Inside the hollow steel arm of a patient's handrail, something must hold the outer bearing of a sliding 40 mm rail. The bearing is a plastic sleeve, 44 mm outside and 30 mm long, pressed in. Around the rail's axis the arm leaves 49 mm between its flanks, 26 mm above the axis and 41 mm below it, and its walls are 3 mm steel that can be welded. A person leaning on the grip's tip with 500 N, up to 847 mm beyond the rail's clamp, loads this bearing, which is 125 mm from the clamp. Eighty a year.

Leverage sets the load: 500 × 847 / 125 = 3.4 kN. The arm's 3 mm wall alone would give the sleeve a narrow edge to sit on, so a 15 mm thick bulkhead fills the arm's section. Pressure under the sleeve is then 3,390 / (44 × 15) = 5.1 MPa.

The block is 48.8 mm wide, 0.1 mm clear of each flank, and about 67 mm high. Beside the 44 mm bore only 2.4 mm of steel remains. That is acceptable because the arm's flanks are welded against it and back it up.

S235 welds to the arm without trouble. The outline is laser-cut, but a laser edge is too rough and tapered for a press fit, so the bore is cut undersize and finished to 44 H7 in a jig. That is done after welding, through the 45 mm hole in the arm's nose, because the heat would pull the thin steel beside a finished bore out of round.

CAD program (FreeCAD, mm):

```python
"""Rail guide block."""

import FreeCAD as App
import Part
from FreeCAD import Vector

SKIN = 3
RAIL_HEAD = (75, 75, 3, 9)
RAIL_HEAD_Z = (1008, 1096)
RAIL_ARM = 55
RAIL_ARM_TOP = 1093
RAIL_ARM_TAPER = 1.7
RAIL_BULKHEAD = 15
RAIL_GUIDE = 400
RAIL_BUSH = 44
RAIL_Z = 1064

RAIL_ARM_ROOT = RAIL_HEAD[0] / 2
UNDER_RAIL_ARM = App.Placement(Vector(RAIL_ARM_ROOT, 0, RAIL_HEAD_Z[0] + 1 - RAIL_Z), App.Rotation(Vector(0, 1, 0), -RAIL_ARM_TAPER))


def rail_bulkhead(x):
    """Fills the arm's section at a distance x from the axis of the post that carries the arm. The rail's axis is z, and y points up."""
    half = RAIL_ARM / 2 - SKIN - 0.1
    floor = UNDER_RAIL_ARM.multVec(Vector(x + RAIL_BULKHEAD / 2 - RAIL_ARM_ROOT, 0, SKIN + 0.1)).z
    top = RAIL_ARM_TOP - SKIN - RAIL_Z
    block = Part.makeBox(2 * half, top - floor, RAIL_BULKHEAD, Vector(-half, floor, -RAIL_BULKHEAD / 2))
    corners = [e for e in block.Edges if abs(e.CenterOfMass.z) < 1e-6]
    return block.makeFillet(2, corners)


def make_rail_guide_block():
    bore = Part.makeCylinder(RAIL_BUSH / 2, RAIL_BULKHEAD + 2, Vector(0, 0, -RAIL_BULKHEAD / 2 - 1))
    return rail_bulkhead(RAIL_GUIDE).cut(bore)


result = make_rail_guide_block()
Part.show(result)
```
